We need the upper ball race of a caster's swivel head. It stands still with the frame while the fork turns beneath it.

Heights are from the frame's flat underside, downward. A 28 mm collar on the stem presses on the race from above, at 3.3 mm. A second plate, 17.5 mm across where it touches, clamps it from below. The stem's neck is a hexagon, 13 mm across flats, and this piece must turn with it when the caster is screwed in.

23 balls of 5.5 mm run on a 41 mm circle, with their centres at 5.56 mm. Under them turns the fork's crown, 66 mm across, its top at 6.5 mm. The frame must not touch the race outside the collar.

The hardest-pressed ball carries about 265 N. Grease, no seal, indoor dust and damp. Yearly need: 200,000.

Everything has to fit in the 6.5 mm between frame and crown, so one pressing does it. The middle is sunk flat for the collar, and a ring-shaped bead round it forms the track on its underside. The bead rises 2.8 mm and its top stays 0.5 mm below the frame, which therefore bears on the collar alone.

The track radius is 2.85 mm for balls of 2.75, so they run on a line and don't jam. The brim runs out flat to 60 mm across, 0.9 mm above the crown, and shades the ball gap from dirt.

A hexagon hole of 13.2 mm across flats keys it to the stem. It is pierced after forming, so that it stays true.

The sheet is S355, 2.28 mm thick. I estimate 270 MPa in it at full load. The track is left unhardened and beds in slightly. Zinc plated.

CAD program (CadQuery, mm):

```python
"""Cap, way up as mounted: z = 0 is the underside of its sunk middle, z runs upward, and the frame lies at z = 5.58."""

import math

import cadquery as cq

UPPER_R = 20.5
TRACK_R = 2.85
CAP_T, CAP_R, CAP_RISE, CAP_BEND, BRIM_ROUND = 2.28, 30, 2.8, 2, 0.6
BEAD = CAP_RISE + TRACK_R * (math.sqrt(2) - 1)
NECK_AF = 13
NECK_HOLE = NECK_AF + 0.2


def arc_ends(height):
    """Ends of the bead's three arcs, running outward, at a height in the sheet."""
    s = math.sqrt(0.5)
    bend_z = CAP_T + CAP_BEND
    bend_x = UPPER_R - BEAD - bend_z * (math.sqrt(2) - 1)
    bend_r = bend_z - height
    crest_r = TRACK_R + height
    inner = [
        (bend_x, height),
        (bend_x + bend_r * s, bend_z - bend_r * s),
        (UPPER_R - crest_r * s, CAP_RISE - TRACK_R + crest_r * s),
    ]
    return inner + [(2 * UPPER_R - x, z) for x, z in reversed(inner)]


def dish(thickness):
    """A round pressing: its underside runs outward through the arc ends, its top back inward."""
    under = arc_ends(0)
    top = arc_ends(thickness)[::-1]
    return (
        cq.Workplane("XZ")
        .moveTo(0, 0)
        .lineTo(*under[0])
        .tangentArcPoint(under[1], relative=False)
        .lineTo(*under[2])
        .tangentArcPoint(under[3], relative=False)
        .lineTo(*under[4])
        .tangentArcPoint(under[5], relative=False)
        .lineTo(CAP_R, 0)
        .lineTo(CAP_R, thickness)
        .lineTo(*top[0])
        .tangentArcPoint(top[1], relative=False)
        .lineTo(*top[2])
        .tangentArcPoint(top[3], relative=False)
        .lineTo(*top[4])
        .tangentArcPoint(top[5], relative=False)
        .lineTo(0, thickness)
        .close()
        .revolve(360, (0, 0, 0), (0, 1, 0))
    )


def hexagon(across_flats):
    return cq.Workplane("XY").polygon(6, across_flats / math.cos(math.pi / 6))


# The bead is the upper track; the middle is sunk for the collar
cap = (
    dish(CAP_T)
    .edges(cq.selectors.RadiusNthSelector(-1))
    .fillet(BRIM_ROUND)
    .cut(hexagon(NECK_HOLE).extrude(CAP_T, both=True))
)

result = cap
```
